After a servo motor's coils are wound, each of its twelve slots must be closed so that no wire can work out through the 3 mm mouth and touch the rotor. The part is pushed in from one end. Distances are from the motor's axis: the slot's lining has two lips whose inner faces lie at 30.2 mm, the lined slot is 7.3 mm wide there, and the first wires begin at 31.0 mm.

The iron is 64 mm long. Past each end, plastic walls carry on for 9 mm with 3.6 mm gaps between them, and the coils turn behind these gaps. The winding may reach 155 °C and is varnished afterwards. We need 480,000 a year.

There is 0.8 mm between lips and wire, and a 0.5 mm strip fills more than half of it while still sliding in. It has to be stiff enough to push through 64 mm of slot, which is why it is sheet and thicker than a lining film would be. Polyester, faced with aramid paper for the heat, is cut flat on a steel-rule die; no forming is needed.

At 7 mm wide it has about 0.15 mm to spare at each side and overlaps the mouth by 2 mm each way, so it cannot tip out through it. It is 80 mm long, 8 mm past the iron at both ends, and so also covers most of the gaps between the plastic walls where the coils turn. The corners are rounded to 1.5 mm to find their way behind the lips. Varnish then holds it.

The part in build123d (millimetres):

```python
"""Slot wedge. Slides in behind the liner's lips after winding, and closes the slot.

Drawn flat about its own middle: X runs along the slot, and z = 0 is the face toward the lips, 30.2 from the motor's axis.
"""

from build123d import *

STACK_FRONT_Z = 12
STACK_REAR_Z = 82
SHEET, END_SHEETS = 0.5, 6
IRON_FRONT_Z, IRON_REAR_Z = STACK_FRONT_Z + END_SHEETS * SHEET, STACK_REAR_Z - END_SHEETS * SHEET
IRON_L = IRON_REAR_Z - IRON_FRONT_Z
WEDGE = (IRON_L + 16, 7)
WEDGE_T = 0.5
size = WEDGE
corner_r = 1.5
thickness = WEDGE_T

with BuildPart() as label:
    with BuildSketch():
        RectangleRounded(*size, corner_r)
    extrude(amount=thickness)

result = label.part
```
